This upright plate is the web of a cross beam in a rail cart's frame. It stands between two longitudinal beams, whose faces are 633 mm either side of the centreline, and between two 200 mm wide flanges that lie 360 mm apart. The longitudinal beams have flanges of their own, level with these, which stand out 15 mm past their faces, over and under the plate's ends; the 200 mm flanges end against them. Deck ribs are welded to its faces. Two steel conduits of 40 mm outside diameter run lengthwise through the frame on the same side: one 590 mm from the centreline and 42 mm below the plate's top edge, the other at 480 mm and 78 mm below. The first passes all six of these plates, the second only two, but one pattern should serve for all. Heavy feet near one end can put 98 kN of shear into the plate. 240 a year are wanted.

The gap fixes the outline at 1,266 x 360 mm, which leaves the thickness, the holes and the corners to me.

I choose 12 mm S235. Through a conduit hole 317 mm of height remains, so the shear stress is 98 kN / (317 x 12) = 26 MPa. The plate is only 30 times as high as it is thick, so it needs no stiffeners against buckling.

The holes are 43 mm for the 40 mm tubes, because a long tube must thread through several welded beams that are never quite in line. Their centres sit 1.4 mm lower than the tubes', so a tube lies close under the top of each hole, where it is welded.

All four corners are cut off by 10 mm, to clear the welds between each longitudinal beam's face and its own flanges. Laser cutting gives outline and holes in one setting.

The part in OpenSCAD (millimetres):

```openscad
// Cross web. Origin: the middle of its top edge.

$fn = 96;

GAUGE = 1435;
RAIL_H = 107;
RAIL_HEAD = 51;
RAIL_X = (GAUGE + RAIL_HEAD) / 2;
DECK_H = 550;
PLATE = 12;  // deck, webs, end plates and side plates
DECK_Z = RAIL_H + DECK_H;
UNDER_Z = DECK_Z - PLATE;
BEAM_H = 400;
BEAM_BOX = 220;
FLANGE_T = 20;
WEB_H = BEAM_H - 2 * FLANGE_T;
WEB_TOP = UNDER_Z - FLANGE_T;
INNER_X = RAIL_X - BEAM_BOX / 2;
CONDUIT_D = 40;
CONDUIT_HOLE = 43;
HOLE_DROP = (CONDUIT_HOLE - CONDUIT_D) / 2 - 0.1;  // a tube lies against the top of its holes
SIGNAL_X = 590;
SIGNAL_Z = UNDER_Z - 62;
POWER_X = 480;
POWER_Z = UNDER_Z - 98;
CHAMFER = 10;

module outline() {
    difference() {
        translate([0, -WEB_H / 2])
            hull() {
                square([2 * INNER_X, WEB_H - 2 * CHAMFER], center = true);
                square([2 * (INNER_X - CHAMFER), WEB_H], center = true);
            }
        for (p = [[SIGNAL_X, SIGNAL_Z], [POWER_X, POWER_Z]])
            translate([p[0], p[1] - HOLE_DROP - WEB_TOP])
                circle(d = CONDUIT_HOLE);
    }
}

linear_extrude(height = PLATE, center = true)
    outline();
```
